Children press this cover sheet to work the number keys of a light table toy, which tips over at about 1.4 N on its top row. Under each key is a round window 10.6 mm across and 0.125 mm deep, bridged by a contact disc of 0.05 mm film, and the cover has to push the disc to the bottom and spring back. It lies in a recess bounded by a smooth curve, symmetrical about x = 0, through these points in mm from the middle of the lower edge: (0, 85.1), (16.5, 84.8), (31, 83.3), (40, 78.4), (45, 67.9), (47.6, 52.9), (49.3, 37.4), (50.2, 20.9), (49.2, 8.4), (43, 1.9), (30, 0.3), (15.5, 0.1), (0, 0). It must carry printed key symbols, wipe clean and cost little; the yearly need is 50,000.

Touch force settles the thickness. I treat the sheet over one window as a clamped disc of 5.3 mm radius. Polyester film of 0.125 mm has a bending stiffness of 4,000 x 0.125³ / (12 x 0.91) = 0.72 N mm. Pressing its middle down by 0.125 mm then takes 16π x 0.72 x 0.125 / 5.3² = 0.16 N. That is for a push on a point. A soft fingertip that spreads its push over a circle of 8 mm needs 2.4 times as much, 0.39 N, and stretch in the film and the disc below bring that to about 0.7 N. This is half of the 1.4 N, and the real force has to be measured. Even with a push on a point, a sheet of twice the thickness would need eight times the 0.16 N, 1.3 N, and the toy would be about to tip.

Polyester springs back, takes print and stands wiping. The sheet stays flat: the keys are only printed, so there are no edges to collect dirt and no embossing tool. It is die-cut 0.3 mm inside the recess all round, so that it can be laid in without buckling.

The part in build123d (millimetres):

```python
"""Overlay. Flat: its keys are print. It lies in xy, and y = 0 is 60.1 below the middle of the recess's lower edge."""

import math
from build123d import *

PAD = [(0, 145.2), (16.5, 144.9), (31, 143.4), (40, 138.5), (45, 128), (47.6, 113), (49.3, 97.5), (50.2, 81), (49.2, 68.5), (43, 62), (30, 60.4), (15.5, 60.2), (0, 60.1)]
PAD_PLAY = 0.3
FILM = 0.125  # flat polyester: a key closes at 0.3 to 0.8 N, and the standing toy tips at 1.4 N on the top row


def outline(half, inset=0.0):
    """The points of a whole symmetric outline, moved inward by inset."""
    points = [Vector(*p) for p in half + [(-x, z) for x, z in half[-2:0:-1]]]
    moved = []
    for before, p, after in zip(points[-1:] + points[:-1], points, points[1:] + points[:1]):
        u, v = p - before, after - p
        along = (u * v.length**2 + v * u.length**2).normalized()
        moved.append((p.X + inset * along.Y, p.Y - inset * along.X))
    return moved


def knots(points):
    steps = [math.dist(a, b) for a, b in zip(points, points[1:] + points[:1])]
    return [sum(steps[:k]) for k in range(len(steps) + 1)]


def loop(points, spacing):
    return Wire([Edge.make_spline([Vector(*p) for p in points], periodic=True, parameters=spacing)])


def shape(half, inset=0.0, y=0.0):
    """The flat face inside an outline, upright at y."""
    return Face(loop([(x, y, z) for x, z in outline(half, inset)], knots(outline(half))))


def prism(half, inset, y0, y1):
    return Solid.extrude(shape(half, inset, y0), (0, y1 - y0, 0))


def pad_sheet(inset, t):
    """The recess's outline, moved inward by inset and laid flat: x across, y up the pad, thickness along z."""
    return prism(PAD, inset, 0, -t).rotate(Axis.X, -90)


with BuildPart() as overlay:
    add(pad_sheet(PAD_PLAY, FILM))

result = overlay.part
```
